A fibre plug's rear insert ties the cable to the housing and seats its springs. With x rearwards from the ferrule face, the housing's bore is 7.2 x 3.2 mm, opens 0.6° a side behind x = 12, and ends at x = 24.3. Side windows, 3.2 mm high, offer catch faces at x = 14.5, raked 10°. The ferrule's keeper must stop at x = 13.2.

An oval spring, 4.4 x 3 mm, pushes at x = 21 with up to 10.6 N. Two springs of 0.81 mm bore push at x = 24.5, y = ±4.96 mm, where an outer sleeve also stops. A collar of 12.4 x 7.0 mm bore surrounds this part and pushes at x = 25.7. The 3.0 mm cable must pass through. Its yarn is crimped under a 5.2 mm bore ring from x = 26.8 to about 32. Loads are 50 N straight, and 30 N sideways at x = 45. Yearly need: 400,000.

I mould one piece in PBT with 30 % glass, parted lengthwise, with a core pin for the 3.2 mm passage. Two arms reach forward to x = 13.2, where they stop the keeper. Their barbs stand 0.37 mm behind the windows' edges. The arms thicken from about 0.9 mm at the barbs to 1.24 mm at the root, and snapping in strains them by at most 1.6 %. Bent inwards, they still clear the oval spring.

Behind the arms a spigot fits the bore within 0.05 mm a side. The passage is nearly as high as the bore, so the spigot is slit by 2.4 mm above and below. It is relieved toward the flange, so that a sideways pull bears well inside the housing's lip.

The 1.2 mm flange carries a 0.7 mm pip for each small spring. The crimp post is 4.9 mm thick, with two shallow grooves for the yarn. It widens through a cone to 5.5 mm, because the side pull bends it most there: 30 x 18.7 / 9.35 = 60 MPa at the cone's thin end, just ahead of where the ring stiffens the post.

The part in FreeCAD (millimetres):

```python
"""Rear body. Seats all three springs and stops sleeve and ferrule. Its barbs take the cable's pull, spigot and arms its bending."""

import math
import FreeCAD as App
import Part
from FreeCAD import Vector

DRAFT = math.tan(math.radians(0.6))
PLAY = 0.1  # a side, between pieces that slide
FIT = 0.05  # a side, of the rear body's spigot and arms in the housing
FLOAT = 1.5
SHOULDER_W = 7
SHOULDER_H = 3
FLANGE_X = 24.5  # of the rear body, which the springs hold back against its barbs
NECK_W = 8.52  # of the housing's neck, which ends at x = 12; the small springs' channels start flush with its sides
NECK_END = 12
CHANNEL_D = 1.4
BORE_W, BORE_H = SHOULDER_W + 2 * PLAY, SHOULDER_H + 2 * PLAY
KEEPER_END = 11.7
PASSAGE = 3.2  # through keeper and rear body: it clears both the flat ribbon and the cable's jacket
SPIGOT_X = 21  # the ferrule spring's seat on the rear body
SPRING_YS = [side * (NECK_W + CHANNEL_D) / 2 for side in (-1, 1)]
FLANGE, FLANGE_END, PIP_D, PIP_L = (11.6, 6.4, 9.6), 25.7, 0.7, 1.4
ARM_X, ARM_Y, ARM_ROOT_Y, BARB_H = KEEPER_END + FLOAT, 2.65, 2.4, 3  # the arms thicken toward their roots
BARB_W, CREST_H = 8, 2.8  # the barbs ride between the bore's corners, and the bent arms clear the ferrule spring
BARB_END, RAKE = 14.5, math.tan(math.radians(10))  # the raked catch draws the arm outward under load
RELIEF_X, RELIEF_H = 22, 3.1  # the spigot falls away to this height at the flange
SLIT_W = 2.4  # the spigot closes round the passage, but for this slit above and below
POST_D, POST_END, POST_GROOVES = 4.9, 32.3, (28.2, 30.3)
FOOT_D, FOOT_END = 5.5, 26.3  # the cone by which the post widens into the flange
RING_STEP = 31.6

X, Y, Z = Vector(1, 0, 0), Vector(0, 1, 0), Vector(0, 0, 1)


def polygon(points):
    """A flat face with these corners."""
    return Part.Face(Part.makePolygon(points + points[:1]))


def with_mirror(shape, normal):
    """The shape and its mirror image across the plug's axis."""
    return shape.fuse(shape.mirror(Vector(0, 0, 0), normal))


def barrel(x, size, length):
    """A plate with flats above and below, and arched sides."""
    w, h, flat = (s / 2 for s in size)
    a, b = Vector(x, -flat, h), Vector(x, flat, h)
    c, d = Vector(x, flat, -h), Vector(x, -flat, -h)
    outline = Part.Wire([
        Part.makeLine(a, b),
        Part.Arc(b, Vector(x, w, 0), c).toShape(),
        Part.makeLine(c, d),
        Part.Arc(d, Vector(x, -w, 0), a).toShape(),
    ])
    return Part.Face(outline).extrude(X * length)


def prism(plane, depth, *corners):
    """A prism that reaches to depth on both sides of the plane."""
    if plane == "XY":
        return polygon([Vector(x, y, -depth) for x, y in corners]).extrude(Z * (2 * depth))
    return polygon([Vector(x, -depth, z) for x, z in corners]).extrude(Y * (2 * depth))


def rounded_rectangle(x, w, h, r):
    """A rectangle across the plug at x, with half sizes w and h and corner radius r."""
    arcs = []
    for side, up, start in ((1, 1, 0), (-1, 1, 90), (-1, -1, 180), (1, -1, 270)):
        centre = Vector(x, side * (w - r), up * (h - r))
        angles = [math.radians(start + turn) for turn in (0, 45, 90)]
        arcs.append([centre + Vector(0, r * math.cos(a), r * math.sin(a)) for a in angles])
    edges = []
    for i, arc in enumerate(arcs):
        edges += [Part.Arc(*arc).toShape(), Part.makeLine(arc[2], arcs[(i + 1) % 4][0])]
    return Part.Wire(edges)


def bore(*stations, gap=0):
    """The housing's bore, less a gap all round: a straight seat for ferrule and keeper; behind the neck it opens, and its corners round out."""
    sections = []
    for x in stations:
        grow = DRAFT * max(x - NECK_END, 0)
        sections.append(rounded_rectangle(x, BORE_W / 2 + grow - gap, BORE_H / 2 + grow - gap, 0.2 + 2 * grow))
    return Part.makeLoft(sections, True, True)


def post_line(x0):
    """The crimp post's outline: two grooves into which the ring presses the yarn, and a chamfer on which its step seats."""
    r, groove = POST_D / 2, ((-0.5, 0), (-0.3, 0.15), (0.3, 0.15), (0.5, 0))
    return [(x0, r), *[(x + dx, r - deep) for x in POST_GROOVES for dx, deep in groove], (RING_STEP, r), (POST_END, r - 0.3)]


def turned(*corners):
    """A solid of revolution about the plug's axis."""
    return polygon([Vector(x, y, 0) for x, y in corners]).revolve(Vector(0, 0, 0), X, 360)


def post_room():
    r = PASSAGE / 2
    return turned((SPIGOT_X, 0), (SPIGOT_X, r), (FLANGE_X, r), (POST_END, r + DRAFT * (POST_END - FLANGE_X)), (POST_END, 0))


outer, barb, gap = BORE_W / 2, BARB_W / 2, SLIT_W / 2
body = bore(ARM_X, FLANGE_X, gap=FIT)

# the fork between the arms, the ferrule spring's seat, and the arms' lead-ins
fork = prism(
    "XY", BORE_H,
    (ARM_X, 0), (ARM_X, ARM_Y + 0.15), (BARB_END, ARM_Y), (SPIGOT_X, ARM_ROOT_Y), (SPIGOT_X, gap), (FLANGE_X, gap), (FLANGE_X, 0),
)
root = Vector(SPIGOT_X, ARM_ROOT_Y, 0)
fork = fork.makeFillet(0.2, [e for e in fork.Edges if e.CenterOfMass.distanceToPoint(root) < 1e-4])
lead_in = prism("XY", BORE_H, (ARM_X, outer - 0.15), (ARM_X + 0.4, outer + 0.1), (ARM_X, outer + 0.1))
body = body.cut(with_mirror(fork, Y)).cut(with_mirror(lead_in, Y))

# the arms bear on roof and floor only behind the windows
arm_relief = prism("XZ", BORE_W, (ARM_X, BARB_H / 2), (BARB_END, BARB_H / 2), (BARB_END + 2, BARB_H / 2 + 0.25), (ARM_X, BARB_H))
body = body.cut(with_mirror(arm_relief, Z))

# and the spigot only at its edges, beside the housing's side walls
spigot_relief = polygon([
    Vector(SPIGOT_X - 1, y, z)
    for y, z in ((-ARM_Y, BORE_H / 2 + 0.1), (-gap, RELIEF_H / 2), (gap, RELIEF_H / 2), (ARM_Y, BORE_H / 2 + 0.1), (0, BORE_H))
]).extrude(X * (FLANGE_X - SPIGOT_X + 1))
body = body.cut(with_mirror(spigot_relief, Z))

# a relief, so that a side pull bears well inside the housing's lip
lip_relief = prism("XZ", BORE_W, (RELIEF_X, BORE_H / 2 + 0.1), (FLANGE_X, RELIEF_H / 2), (FLANGE_X, BORE_H), (RELIEF_X, BORE_H))
body = body.cut(with_mirror(lip_relief, Z))

# barbs
barbs = prism(
    "XY", CREST_H / 2,
    (ARM_X, outer - 0.15), (BARB_END - 0.15, barb), (BARB_END + RAKE * (barb - outer), barb), (BARB_END, outer), (BARB_END, outer - 0.15),
)
body = body.fuse(with_mirror(barbs, Y))

body = body.fuse(barrel(FLANGE_X, FLANGE, FLANGE_END - FLANGE_X))

# pips, which pilot the sleeve springs
for y in SPRING_YS:
    pip = Part.makeCone(PIP_D / 2 - 0.1, PIP_D / 2, PIP_L, Vector(FLANGE_X - PIP_L, y, 0), X)
    body = body.fuse(pip)

# crimp post
body = body.fuse(turned((FLANGE_END, 0), (FLANGE_END, FOOT_D / 2), *post_line(FOOT_END), (POST_END, 0)))
body = body.cut(post_room())

result = body.removeSplitter()
Part.show(result)
```
